One axle turns both landing legs of a small drone. Distances are from the aircraft's centre plane, the same on both sides.

- A worm wheel 3.6 mm wide sits in the middle.
- Plain bearings from 1.95 to 3.45 mm and from 14.6 to 16.1 mm, drilled to suit the axle.
- A leg hub from 18.0 to 23.5 mm, closed at its outer face; its seat follows the axle.
- The axle goes in from one side, through bearings and wheel. The legs are pushed on last and must stay on.
- Both legs and the wheel must keep one common angle.
- Torque 120 N mm at peak, possibly all on one leg. Landing: 10 N up on one leg.
- Wet grass; greased bearings. 100,000 a year.

Wheel and legs must share one angle, so a single flat runs the whole length, 0.85 mm from the centre. There are no pins or keys to fit.

The axle is 2.5 mm across and 43.6 mm long. Over the last 4.0 mm of each end it steps down to 2.3 mm. Those ends carry a knurl that grips the legs, and the step lets the knurl's crests pass through bearings and wheel. Smooth ends would let the legs work off. Both have a cross knurl, 3.6 mm long and 2.40 to 2.45 mm over its crests. The legs' seats follow the 2.3 mm, not the crests, so that these bite about 0.06 mm deep. Small cones at steps and tips guide it in.

Torque gives 16 × 120/(π × 2.14³) = 62 MPa in the full round at the knurl's floor, somewhat more with the flat. The landing load acts at most 7.4 mm outside the last bearing: 74 N mm, or 48 MPa at 2.5 mm. At the knurl's first groove, 5.6 mm from the load, it is 56 N mm, or 58 MPa at 2.14 mm. All three are low for 304, which also resists wet grass.

At this volume it is cut from wire and formed in a header; the knurl is rolled next, and the flat is ground afterwards.

The model, in CadQuery:

```python
"""Gear axle."""

import cadquery as cq

LEG_X = (18.0, 23.5)
AXLE_D = 2.5
AXLE_FLAT = 0.85
KNURL_D, KNURL_L = 2.3, 4.0  # the ends that hold the legs before they are knurled, stepped down so that the crests of the cross knurl pass the bearings and the wheel
KNURL_CREST, KNURL_FLOOR = 2.42, 2.14  # 2.40 to 2.45 over the crests, which rolling raises out of the grooves
KNURL_PITCH, KNURL_ROWS, KNURL_POINTS = 0.45, 8, 16  # rows along each end, and points round it before the flat is ground

AXLE_END = LEG_X[0] + 3.8
KNURL_FROM, KNURL_RUN = AXLE_END - KNURL_L + 0.1, KNURL_ROWS * KNURL_PITCH


def knurl_rows():
    """The profile of the knurl's grooves that run round the axle."""
    crest, floor = KNURL_CREST / 2, KNURL_FLOOR / 2
    deep = crest - floor
    rows = [(r, KNURL_FROM + k * KNURL_PITCH + z) for k in range(KNURL_ROWS) for r, z in ((floor, 0), (crest, deep), (crest, KNURL_PITCH - deep))]
    return rows + [(floor, KNURL_FROM + KNURL_RUN)]


def axle_profile():
    r, step, point = KNURL_D / 2, AXLE_END - KNURL_L, 0.2
    half = [(AXLE_D / 2, step - point), (r, step), *knurl_rows(), (r, AXLE_END - point), (r - point, AXLE_END), (0, AXLE_END)]
    return [(x, -z) for x, z in half[::-1]] + half


axle = cq.Workplane("XZ").polyline(axle_profile()).close().revolve(360, (0, 0), (0, 1))

groove = cq.Workplane("XY").polyline([(0, 0), (0.2, -0.2), (0.2, 0.2)]).close().extrude(KNURL_RUN).val()
for start in (KNURL_FROM, -KNURL_FROM - KNURL_RUN):  # the knurl's lengthwise grooves, a little shallower than those round the axle
    grooves = (
        cq.Workplane("XY", origin=(0, 0, start))
        .polarArray(KNURL_FLOOR / 2 + 0.02, 0, 360, KNURL_POINTS)
        .eachpoint(lambda loc: groove.moved(loc), True)
    )
    axle = axle.cut(grooves)

flat = (
    cq.Workplane("XY")
    .box(AXLE_D - AXLE_FLAT, 2 * AXLE_D, 2 * AXLE_END, centered=(False, True, True))
    .translate((AXLE_FLAT, 0, 0))
)

result = axle.cut(flat)
```
